- One long side of a solar module's frame, 2172 x 1303 mm and 35 mm deep. A million a year.
- Datum: outer side, frame front, mid-length.
- Laminate: 4.5 mm thick, edge 3 mm in, front 3.4 mm back, bedded in 0.6 mm of silicone on both faces. Cells start 14 mm in and stay unshaded.
- Ends meet the short sides at 45°. Each takes a key leg 22.4 mm high and 9.29 mm over its ribs, pressed 0.09 mm tight and locked behind ribs 24.4 and 32.4 mm from the end.
- Bolts from behind: M8 at ±758 mm, M6 at ±257 mm. M4 earthing on bare metal.
- Snow 3.52 kN/m, suction 1.56 kN/m, on the M8 bolts. Under snow the pane also bows onto the cross rails behind it.
- Outdoors, -40 to +85 °C, 25 years; rain must drain. No screws on the assembly line.

Suction bends the rail between its M8 bolts with 1.56 x (1.516²/8 - 0.328²/2) = 0.364 kN·m. On a section modulus of about 1,560 mm³ that is 233 MPa, just under the 240 MPa yield of 6061-T6. On the bolts alone, snow would give 525 MPa, so it needs the cross rails. Both must be tested.

The constant section is extruded with one chamber and 1.4 mm walls. Its front is 12 mm wide and stops 2 mm short of the cells. The groove laps the glass by 9 mm and leaves 1.6 mm beside it. At -40 °C the frame closes in by about 0.6 mm a side.

The 9.2 mm wide chamber grips the key. Its inner wall is punched in 0.7 mm behind two ribs, which locks the corner without screws.

The 35 mm flange puts the M8 slots 11.5 mm from the inner wall, room for a 16 mm washer. Holes are cut after anodising, but that bares only the walls of the 4.2 mm earth holes, which an M4 screw clears by 0.1 mm a side. The flange round them stays insulated, so each earth joint needs an M4 toothed washer between lug and flange that bites through to bare metal. Slots drain the chamber, and notches drain the corners.

CAD program (FreeCAD, mm):

```python
"""Long rail."""

import FreeCAD as App
import Part
from FreeCAD import Vector

LENGTH = 2172
DEPTH = 35
GLASS_T = 3.2
FILM_T, BACKSHEET_T, SEAL_T = 0.5, 0.3, 0.6
RAIL_W = 12
LONG_FLANGE = 35
RAIL_WALL, LIP_T, FLANGE_T, RAIL_R = 1.4, 2.8, 2.4, 0.4
MOUNT_IN = 23.5
MOUNT_SLOTS = [(1516, 14, 9), (514, 10, 7)]  # spacing, length, width: for M8 and M6 bolts
EARTH_D, EARTH_END, EARTH_EDGE = 4.2, 178, 7.5  # for an M4 earthing screw
DRAIN_L, DRAIN_W, DRAIN_IN, DRAIN_END = 8, 3.5, 5, 64
NOTCH_IN, NOTCH_END = 7.5, 20
NOTCH_R, NOTCH_DEPTH = 1.6, 3.2
KEY_TIGHT = 0.09
RIB_START = 15
RIB_PITCH = 4
RIB_H = 0.8
RIB_LAND = 0.3
STAKED_RIBS, STAKE_H = (2, 4), 8
GLASS_Z = LIP_T + SEAL_T
CELL_Z = GLASS_Z + GLASS_T + FILM_T
BACK_Z = CELL_Z + FILM_T + BACKSHEET_T
SHELF_Z = BACK_Z + SEAL_T
CHAMBER_Z = SHELF_Z + RAIL_WALL
CHAMBER_W, CHAMBER_H = RAIL_W - 2 * RAIL_WALL, DEPTH - FLANGE_T - CHAMBER_Z
KEY_CREST = CHAMBER_W + KEY_TIGHT


def prism(points, z, height):
    """Upright prism on a polygon of (x, y) points."""
    corners = [Vector(x, y, z) for x, y in points]
    return Part.Face(Part.makePolygon(corners + corners[:1])).extrude(Vector(0, 0, height))


def slot(x, y, length, width, depth):
    """Slot along X, cut down from the back of the rail."""
    r = width / 2
    s = length / 2 - r
    a, b = Vector(x - s, y - r, DEPTH), Vector(x + s, y - r, DEPTH)
    c, d = Vector(x + s, y + r, DEPTH), Vector(x - s, y + r, DEPTH)
    outline = Part.Wire([
        Part.LineSegment(a, b).toShape(),
        Part.Arc(b, Vector(x + s + r, y, DEPTH), c).toShape(),
        Part.LineSegment(c, d).toShape(),
        Part.Arc(d, Vector(x - s - r, y, DEPTH), a).toShape(),
    ])
    return Part.Face(outline).extrude(Vector(0, 0, -depth))


def rail_section(length, flange):
    """Glazing groove, key chamber and rear flange."""
    x = -length / 2
    points = [
        (0, 0), (RAIL_W, 0), (RAIL_W, LIP_T), (RAIL_WALL, LIP_T),
        (RAIL_WALL, SHELF_Z), (RAIL_W, SHELF_Z), (RAIL_W, DEPTH - FLANGE_T),
        (flange, DEPTH - FLANGE_T), (flange, DEPTH), (0, DEPTH), (0, 0),
    ]
    outline = Part.makePolygon([Vector(x, y, z) for y, z in points])
    bar = Part.Face(outline).extrude(Vector(length, 0, 0))
    bar = bar.cut(Part.makeBox(length, CHAMBER_W, CHAMBER_H, Vector(x, RAIL_WALL, CHAMBER_Z)))
    return bar.makeFillet(RAIL_R, [e for e in bar.Edges if e.BoundBox.XLength > length / 2])


def rail(length, flange, staked):
    # the bar is sawn from slightly longer stock
    spare = 1
    bar = rail_section(length + 2 * spare, flange)
    front, back = length / 2 + spare, length / 2 - flange - spare
    mitred = [(-front, -spare), (front, -spare), (back, flange + spare), (-back, flange + spare)]
    bar = bar.common(prism(mitred, -spare, DEPTH + 2 * spare))

    holes = []
    for side in (-1, 1):
        holes.append(slot(side * (length / 2 - DRAIN_END), DRAIN_IN, DRAIN_L, DRAIN_W, FLANGE_T))
        earth = Vector(side * (length / 2 - EARTH_END), flange - EARTH_EDGE, DEPTH - FLANGE_T)
        holes.append(Part.makeCylinder(EARTH_D / 2, FLANGE_T, earth))
    bar = bar.cut(holes)

    if staked:  # the inner wall is punched in behind the keys' ribs
        stakes = []
        for rib in STAKED_RIBS:
            x = RAIL_WALL + RIB_START + rib * RIB_PITCH - length / 2
            y = RAIL_WALL + KEY_CREST
            points = [(x + RIB_H + RIB_LAND - RIB_PITCH, y), (x, y - RIB_H), (x + RIB_H, y)]
            stake = prism(points, CHAMBER_Z + CHAMBER_H / 2 - STAKE_H / 2, STAKE_H)
            stakes += [stake, stake.mirror(Vector(0, 0, 0), Vector(1, 0, 0))]
        bar = bar.multiFuse(stakes).removeSplitter()
        bar = bar.cut([stake.translated(Vector(0, RAIL_WALL, 0)) for stake in stakes])
    return bar


staked = True

bar = rail(LENGTH, LONG_FLANGE, staked)
cuts = []
for side in (-1, 1):
    for spacing, length, width in MOUNT_SLOTS:
        cuts.append(slot(side * spacing / 2, MOUNT_IN, length, width, NOTCH_DEPTH))
    # three-cornered drains at the mitres
    corner = Vector(side * LENGTH / 2 - NOTCH_END, NOTCH_IN, DEPTH - NOTCH_DEPTH)
    notch = Part.makeBox(2 * NOTCH_END, NOTCH_END, NOTCH_DEPTH, corner)
    cuts.append(notch.makeFillet(NOTCH_R, [e for e in notch.Edges if e.BoundBox.ZLength > NOTCH_DEPTH / 2]))

result = bar.cut(cuts).removeSplitter()
Part.show(result)
```
